- Holds 8 litres of spray mix, up to 9 kg, under a drone's hub. Datum: the tank's vertical axis and the hub's underside; depths are below it.
- Four hangers stand 117 mm to the sides and 105 mm fore and aft. Each has two rubber bushes, 9.7 mm in diameter, whose 16 mm flanges leave 25 mm between them, from 56.5 to 81.5 mm deep.
- Leg clamps reach 31 mm deep, 118 mm fore and aft. The 14 mm legs that they hold bend down outside the hangers, and from 56.5 mm deep on keep at least 182 mm from the axis. Folded arms come within 191 mm of the axis, every 60 degrees starting at the sides.
- Drain mouth on the axis, 179.4 mm deep; filler in front. Both take 63-400 screw caps: crest 62, root 59.6, pitch 4.23 mm.
- The filler cap stands 4 mm above its mouth and lifts 13 mm to come off. The hub's edge is 176 mm forward.
- It must drain fully and stand 3 g and farm chemicals.
- 200 a year.

A closed, chemical-proof vessel at 200 a year suits rotational moulding in HDPE, with an even 3 mm wall and no core for the inside.

The body is 354 mm in diameter, which clears the folded arms by 14 mm and the legs by 5 mm. Its bottom is a bowl of 217 mm radius that falls to the sump from every side. Bowl and cylinder hold about 8 litres up to the shoulder, 35.5 mm deep and just under the leg clamps. A 200 mm crown rises between the clamps and stays as air.

The filler stands 188 mm forward, in the gap between two arms. Its mouth is 20.5 mm deep, so the cap has over 14 mm to lift before it slides out from under the hub and its screw heads.

The filler's neck ends in a flat floor, so that the tank drains fully. Inside, it starts 63.5 mm deep at the neck's front wall and falls at 15 degrees to the bowl's edge, about 75 mm deep. A half ball would be 91.5 mm deep inside, 5.6 mm lower than its lip to the bowl, and about 2.6 ml of spray mix would stay there.

Both necks carry moulded threads, and their axes lie in one plane. The mould parts there, and the threads draw straight off.

Recesses above and below leave four lugs, 25 mm thick, with 9.5 mm holes. At 3 g each carries 66 N of liquid, only 0.5 MPa under a bush flange.

CAD program (CadQuery, mm):

```python
"""Tank. Heights are over the ground: the hub's underside is at z = 513.5. The front is toward -y."""

import math
import cadquery as cq

TANK_R, TANK_WALL, BOWL_R, BOWL_Z, SHOULDER_Z = 177, 3, 217, 346, 478
CROWN_R, CROWN_Z, CROWN_EDGE = 100, 508, 12
SUMP_Z = 326
SUMP_CAP_D = 72
BELLY_EDGE, TANK_EDGE, TANK_COVE, NECK_COVE, RECESS_EDGE = 30, 6, 4, 3, 6
NECK_Y, NECK_R, NECK_TOP = -188, 31, 493
NECK_FLOOR, NECK_FALL = 450, 15  # the filler's floor, inside: height at the neck's front wall, and slope to the bowl in degrees
NECK_DOME = 8  # the moulded dome is cut off
NECK_ROOT_D, NECK_CREST_W, NECK_PITCH, NECK_FLANK = 59.6, 1, 4.23, 30  # bottle finish 63-400, moulded on the filler and on the sump
NECK_STEP = 11.5
NECK_LEAD = 2.4
NECK_TURNS = 1.5
NECK_THREAD_Z = -NECK_LEAD - NECK_TURNS * NECK_PITCH
RECESS_X, RECESS_Y, LUG_BOTTOM, LUG_TOP = 104, 90, 432, 457
HANGER_X = 117
HANGER_Y = 105
HANGER_HOLE = 9.5
OUTLET_FLANGE_T = 3
STRAINER_FITTED = 2.1
OUTLET_TOP = TANK_WALL + OUTLET_FLANGE_T
SUMP_MOUTH = SUMP_Z + OUTLET_TOP + STRAINER_FITTED
HANGERS = [(sx * HANGER_X, sy * HANGER_Y) for sy in (-1, 1) for sx in (1, -1)]


def creases(part):
    """The edges at which two faces meet at an angle."""
    found = []
    for edge in part.Edges():
        middle = edge.positionAt(0.5)
        n = [face.normalAt(middle) for face in edge.ancestors(part, "Face")]
        if len(n) == 2 and math.degrees(n[0].getAngle(n[1])) > 5:
            found.append(edge)
    return found


def fillet_creases(body, radius):
    """Round the creases below the filler's top."""
    edges = [e for e in creases(body.val()) if e.positionAt(0.5).z < NECK_TOP]
    return body.newObject(edges).fillet(radius)


def thread_turns(d, width, turns):
    """A right-handed 63-400 ridge with this width at this diameter. It rises from the x axis."""
    depth = (d - NECK_ROOT_D) / 2 + 0.3
    half = [(d / 2, width / 2), (d / 2 - depth, width / 2 + depth * math.tan(math.radians(NECK_FLANK)))]
    path = cq.Wire.makeHelix(NECK_PITCH, turns * NECK_PITCH, d / 2)
    return (
        cq.Workplane("XZ")
        .polyline(half + [(r, -z) for r, z in half[::-1]])
        .close()
        .sweep(path, isFrenet=True)
    )


def bowl_blend(wall_r, radius, inset):
    """The arc between an upright wall and the bowl: its ends on the wall and on the bowl, and its middle between them.

    The radius is positive for a cove and negative for a rounded edge.
    """
    bowl_r, centre_z = BOWL_R - inset, BOWL_Z + BOWL_R
    x = wall_r + radius
    angle = math.asin(x / (bowl_r + radius))
    z = centre_z - (bowl_r + radius) * math.cos(angle)
    middle = (angle + math.pi / 2) / 2
    return (
        (wall_r, z),
        (x - radius * math.sin(middle), z + radius * math.cos(middle)),
        (bowl_r * math.sin(angle), centre_z - bowl_r * math.cos(angle)),
    )


def tank_body(inset):
    """The tank's outside, or with an inset of one wall the room within."""
    sump_r, tank_r, crown_r = NECK_ROOT_D / 2 - inset, TANK_R - inset, CROWN_R - inset
    sump_z, shoulder_z, crown_z = SUMP_Z + inset, SHOULDER_Z - inset, CROWN_Z - inset
    cove_wall, cove_middle, cove_bowl = bowl_blend(sump_r, TANK_COVE + inset, inset)
    belly_wall, belly_middle, belly_bowl = bowl_blend(tank_r, inset - BELLY_EDGE, inset)
    bowl_middle = (crown_r, BOWL_Z + BOWL_R - math.sqrt((BOWL_R - inset) ** 2 - crown_r**2))
    points = [(sump_r, sump_z), (tank_r, shoulder_z), (crown_r, shoulder_z), (crown_r, crown_z)]
    half = (
        cq.Sketch()
        .segment((0, sump_z), points[0])
        .segment(cove_wall)
        .arc(cove_middle, cove_bowl)
        .arc(bowl_middle, belly_bowl)
        .arc(belly_middle, belly_wall)
        .segment(points[1])
        .segment(points[2])
        .segment(points[3])
        .segment((0, crown_z))
        .close()
        .assemble()
    )
    for point, radius in zip(points, (TANK_EDGE - inset, TANK_EDGE - inset, TANK_COVE + inset, CROWN_EDGE - inset)):
        half = half.vertices(cq.selectors.NearestToPointSelector((*point, 0))).fillet(radius).reset()
    tank = cq.Workplane("YZ").placeSketch(half).revolve(360, (0, 0, 0), (0, 1, 0))

    # the filler's floor falls to the bowl, so that nothing stays in the neck
    neck, dome = NECK_R - inset, NECK_TOP + NECK_DOME - inset
    neck_plane = cq.Plane((0, NECK_Y, 0), (0, -1, 0), (-1, 0, 0))
    floor_plane = cq.Plane(cq.Location((0, NECK_Y - NECK_R + TANK_WALL, NECK_FLOOR), (-NECK_FALL, 0, 0)))
    below_floor = (
        cq.Workplane(floor_plane)
        .workplane(offset=inset - TANK_WALL)
        .rect(TANK_R, TANK_R)
        .extrude(-BOWL_R / 2)
    )
    filler = (
        cq.Workplane(neck_plane)
        .moveTo(0, dome - BOWL_R / 2)
        .rect(neck, BOWL_R / 2, centered=False)
        .revolve(360, (0, 0, 0), (0, 1, 0))
        .cut(below_floor)
        .edges("<Z")
        .fillet(TANK_EDGE - inset)
    )
    tank = fillet_creases(tank.union(filler), NECK_COVE + inset)

    # above and below each of the four lugs
    for z in (LUG_TOP - inset, LUG_BOTTOM + inset - BOWL_R / 2):
        recesses = (
            cq.Workplane("XY", origin=(RECESS_X - inset, RECESS_Y - inset, z))
            .box(TANK_R, TANK_R, BOWL_R / 2, centered=False)
            .edges()
            .fillet(TANK_COVE + inset)
        )
        recesses = recesses.union(recesses.mirror("YZ"))
        recesses = recesses.union(recesses.mirror("XZ"))
        tank = tank.cut(recesses)
    if inset < RECESS_EDGE:
        tank = fillet_creases(tank, RECESS_EDGE - inset)

    holes = (
        cq.Workplane("XY", origin=(0, 0, LUG_BOTTOM))
        .pushPoints(HANGERS)
        .circle(HANGER_HOLE / 2 + inset)
        .extrude(LUG_TOP - LUG_BOTTOM)
    )
    tank = tank.cut(holes)

    # the filler steps down to the thread's root
    finish = (
        cq.Workplane(neck_plane)
        .moveTo(NECK_ROOT_D / 2 - inset, NECK_TOP - NECK_STEP - inset)
        .rect(NECK_COVE + 2 * inset, NECK_STEP + NECK_DOME, centered=False)
        .revolve(360, (0, 0, 0), (0, 1, 0))
    )
    if inset:
        finish = finish.faces("<Z").edges(cq.selectors.RadiusNthSelector(0)).fillet(inset)
    tank = tank.cut(finish)

    if not inset:
        thread = thread_turns(2 * NECK_R, NECK_CREST_W, NECK_TURNS)
        tank = tank.union(thread.translate((0, NECK_Y, NECK_TOP + NECK_THREAD_Z)))
        tank = tank.union(
            thread.rotate((0, 0, 0), (1, 0, 0), 180).translate((0, 0, SUMP_MOUTH - NECK_THREAD_Z))
        )
    return tank


neck_cut = cq.Workplane("XY", origin=(0, NECK_Y, NECK_TOP)).circle(NECK_R + 1).extrude(NECK_DOME + 1)
sump_cut = cq.Workplane("XY", origin=(0, 0, SUMP_Z)).circle(SUMP_CAP_D / 2).extrude(SUMP_MOUTH - SUMP_Z)

result = tank_body(0).cut(tank_body(TANK_WALL)).cut(neck_cut).cut(sump_cut)
```
